A heavy lifting attachment swings on one 50 mm pin. The pin passes through two ears below and, between them, through the hub of a welded yoke. Design that hub.

- The ears are 124 mm apart inside.
- Two flanged bronze bushes carry the pin. They are 60 mm outside, reach 38.5 mm into the hub from each end, and have flanges 1.5 mm thick and 76 mm across.
- The yoke's two side plates are 20 mm thick, with outer faces 120 mm apart. They are rounded to a 62 mm radius about the pin and are welded to the hub.
- Load: 63 kN across the pin, including shock.
- Both bushes must be greased from one point outside.
- Swings constantly, outdoors. 20 a year.

Welding pulls a bore out of round, so the order of work matters here. The hub is turned from S355 tube with stock left inside, welded into the yoke, and only then bored to 60 mm. Both bush seats are cut in line that way.

It is 120 mm long, flush with the side plates. With two 1.5 mm flanges that makes 123 mm, and 1 mm of play remains between the ears. The outside is 85 mm, which gives a 12.5 mm wall, backs the whole bush flange and leaves about 19 mm of side plate around it. The bushes press on the bore with 63,000/(2 × 38.5 × 60) = 14 MPa.

Between the bushes 43 mm of bore stays open as a grease chamber. An M8 × 1 hole at mid-length leads into it for one nipple. Chamfers of 1 mm start the bushes.

The model, in FreeCAD:

```python
"""Yoke boss."""

import FreeCAD as App
import Part
from FreeCAD import Vector

CHAMFER = 1
YOKE_W = 120
YOKE_BOSS_D = 85
YOKE_BORE = 60
NIPPLE_M = 8
RIGHT = Vector(1, 0, 0)


def make_yoke_boss():
    part = Part.makeCylinder(YOKE_BOSS_D / 2, YOKE_W)
    part = part.cut(Part.makeCylinder(YOKE_BORE / 2, YOKE_W + 2, Vector(0, 0, -1)))
    bore_edges = [
        e for e in part.Edges
        if isinstance(e.Curve, Part.Circle) and abs(e.Curve.Radius - YOKE_BORE / 2) < 1e-6
    ]
    part = part.makeChamfer(CHAMFER, bore_edges)
    # nipple hole, from the bore out through the wall
    nipple = Part.makeCylinder(NIPPLE_M / 2, YOKE_BOSS_D, Vector(0, 0, YOKE_W / 2), RIGHT)
    return part.cut(nipple)


result = make_yoke_boss()
Part.show(result)
```
